A robot thumb's first link swings between the two cheeks of a resin fork. I need the axle.

Datum: middle of the fork, along the axis.

- The cheeks run from 6.3 to 9.5 mm on either side, with holes of 4.03 mm.
- Their outer faces have recesses for the head of an M2.5 screw and its nut. The floors of the recesses are 17.3 mm apart. The screw must be tight, but the resin must not be squeezed, or the cheeks pinch the link.
- Two ball bearings with a 4 mm bore, 3 wide, sit at ±4.5 mm. Their inner rings are fixed with a weak retaining compound.
- Tendons bend round the middle of the axle and press on it with up to 360 N.

It works dry, indoors, and must come out for service. One hand needs one, so 40 a year.

The screw has to be tight without loading the cheeks, so the axle is a tube that takes the clamping itself. At 17.4 mm it is 0.1 mm longer than the distance between the recess floors, and screw head and nut close on steel.

The outside is 3.98 mm, which slides into the bearings and leaves a film for the compound. The bore is 2.6 mm for the M2.5 screw. Edges are chamfered by 0.2 mm so that it enters the bearings without catching.

With 360 N in the middle of a 12.6 mm span, the moment is 1.13 N m. The tube's section modulus is 5.1 mm³, so the stress is about 225 MPa. The screw adds to this on the compressed side: tightened to 0.3 N m, an M2.5 presses with about 600 N on the tube's 7.1 mm², or 84 MPa, which makes about 310 MPa. Stainless 303 yields at roughly 240 MPa, so a sleeve of 303 would be too weak by some 70 MPa and would bend for good at the peak load. The sleeve is therefore of stainless 17-4 PH in condition H1150, which yields at 725 MPa or more, 2.3 times the stress. It can be turned from hardened bar and doesn't rust where the tendons rub.

CAD program (build123d, mm):

```python
"""Spread sleeve, along z. The origin is at one end, 8.7 mm from the middle of the fork.
Turned from stainless 17-4 PH, condition H1150: 303 would yield under the tendons and the screw."""

from build123d import *

BLOCK_W = 19
HEAD_SUNK = 0.8
LARGE = (4, 8, 3)  # the thumb's ball bearings, MR84: bore, outside, width
JOURNAL_D, SLEEVE_BORE, SLEEVE_EDGE = LARGE[0] - 0.02, 2.6, 0.2
SPREAD_SLEEVE = BLOCK_W - 2 * HEAD_SUNK
LOW = (Align.CENTER, Align.CENTER, Align.MIN)
length = SPREAD_SLEEVE

with BuildPart() as tube:
    Cylinder(JOURNAL_D / 2, length, align=LOW)
    chamfer(tube.edges().filter_by(GeomType.CIRCLE), SLEEVE_EDGE)
    Hole(SLEEVE_BORE / 2)

result = tube.part
```
